Electrical units stand on the side wall of a robot's tower. This part is the shell round them; 4 a year.

Datum: mid-length at the wall's foot; x along the wall, y outward, z up.
- Units fill x ±355, z 37 to 282, up to y 110; on one of them a switch collar reaches y 133, to meet the cover. They are fitted and plugged from the front.
- M5 screws into the tower's posts: x ±430, z 30, 150, 260, 315 and 340.
- A removable front cover, 788 x 319 with a foam seal, has M5 screws at x ±125 and ±374, z 18 and 305.
- A separate lid slopes outward at 18° and ends at z 324 in front. A separate floor has two tabs, 40 wide, at x ±250, which reach out under the cover.
- A guard tube starts at y 152; cover, seal and screw heads need 9.
- Rain and dust, IP54.
- The wall carries the units' weight.

The shell needs two sides, a rim for the cover and flanges for the posts. One strip of 2 mm DC01, folded four times to a hat section, gives all of these without a seam at the corners. With no weight to carry, 2 mm is stiff enough.

It is 788 wide and 134 deep, which leaves 22 between the units' housings and the front sheet; the switch collar stands in the window. With the cover's 9 mm it reaches y 143, clear of the guard.

The front has a window of 716 x 255, so the units pass straight in with 3 mm to spare at each end. The rim round it holds the foam seal and eight 6.4 mm holes for clinch nuts, since 2 mm of sheet is too thin to tap.

The side walls are cut at 18° for the lid. The flanges stay full height, 366, and so take the upper screws at 315 and 340. Two slots at the foot let the floor's tabs through.

CAD program (CadQuery, mm):

```python
"""Side box. Its flanges lie on y = 0 and its foot on z = 0."""

import math
import cadquery as cq


def tan(degrees):
    return math.tan(math.radians(degrees))


SHEET = 2
WALL = 3
PLATE = 5
CLEAR = {3: 3.4, 5: 5.5, 6: 6.6, 8: 9, 10: 11, 12: 13.5, 16: 16.5}
SLOT_PLAY = 0.3
TAB_W = 40
GASKET_GAP = 2
FLOOR_Z = 775
TOWER_X = 455
TOWER_Y = 360
BASE_Z = FLOOR_Z + PLATE
INSIDE_X = TOWER_X - PLATE
TUBE = 40
POST_X = INSIDE_X - TUBE / 2
LATCH_SCREW_Z = (1095, 1120)
BOX_X = 394
BOX_Y = 501
BOX_TOP = 1104
BOX_SLOPE = 18
BOX_FLANGE_X = 445
BOX_BACK = TOWER_Y + WALL
BOX_SCREW_Z = (810, 930, 1040)
BOX_FRONT = BOX_Y - SHEET - GASKET_GAP  # the whole front is a cover, which lifts out between the guard and the lid's drip edge
BOX_DEPTH = BOX_FRONT - BOX_BACK
BOX_RIM = 32
BOX_TAB_X = (-250, 250)
FRONT_W, FRONT_H, FRONT_Z = 2 * BOX_X, BOX_TOP - BASE_Z - SHEET - 3, (BASE_Z + SHEET + BOX_TOP - 3) / 2
FRONT_HOLES = [(i * (BOX_X - 2 * SHEET - BOX_RIM / 2) / 3, j * (FRONT_H - BOX_RIM) / 2) for j in (-1, 1) for i in (-3, -1, 1, 3)]
FRONT_WINDOW, CLINCH_HOLE = (FRONT_W - 4 * SHEET - 2 * BOX_RIM, FRONT_H - 2 * BOX_RIM), 6.4


low, bend, inner = BOX_TOP - BASE_Z, 2 * SHEET, BOX_X - SHEET
high = low + (BOX_DEPTH - bend) * tan(BOX_SLOPE)
top = [(bend, high), (BOX_DEPTH - bend, low + bend * tan(BOX_SLOPE)), (BOX_DEPTH - bend, low), (BOX_DEPTH, low), (BOX_DEPTH, high)]
section = [
    (-BOX_FLANGE_X, 0), (-inner, 0), (-inner, BOX_DEPTH - SHEET), (inner, BOX_DEPTH - SHEET), (inner, 0), (BOX_FLANGE_X, 0),
    (BOX_FLANGE_X, SHEET), (BOX_X, SHEET), (BOX_X, BOX_DEPTH), (-BOX_X, BOX_DEPTH), (-BOX_X, SHEET), (-BOX_FLANGE_X, SHEET),
]

# the bent sheet: inside radii first, then outside radii
box = (
    cq.Workplane("XY")
    .polyline(section).close()
    .extrude(high)
    .edges("|Z")
    .filter(lambda e: abs(e.Center().x) < BOX_X + 1 and 1 < e.Center().y < BOX_DEPTH - 1)
    .fillet(SHEET)
    .edges("|Z")
    .filter(lambda e: abs(e.Center().x) < BOX_X + 1 and not 1 < e.Center().y < BOX_DEPTH - 1)
    .fillet(bend)
)

# the sloping top
box = box.cut(cq.Workplane("YZ").polyline(top).close().extrude(BOX_X, both=True))

# the front: window, tab slots and clinch holes
front = cq.Workplane("XZ", origin=(0, BOX_DEPTH, 0))
window = front.center(0, FRONT_Z - BASE_Z).rect(*FRONT_WINDOW).extrude(SHEET).edges("|Y").fillet(4)
slots = front.pushPoints([(x, 0) for x in BOX_TAB_X]).rect(TAB_W + SLOT_PLAY, 2 * SHEET).extrude(SHEET)
clinch_holes = (
    front.pushPoints([(x, FRONT_Z - BASE_Z + z) for x, z in FRONT_HOLES])
    .circle(CLINCH_HOLE / 2)
    .extrude(SHEET)
)
box = box.cut(window).cut(slots).cut(clinch_holes)

# the screw holes in the flanges
screw_holes = (
    cq.Workplane("XZ")
    .pushPoints([(s * POST_X, z - BASE_Z) for s in (-1, 1) for z in BOX_SCREW_Z + LATCH_SCREW_Z])
    .circle(CLEAR[5] / 2)
    .extrude(-SHEET)
)
result = box.cut(screw_holes)
```
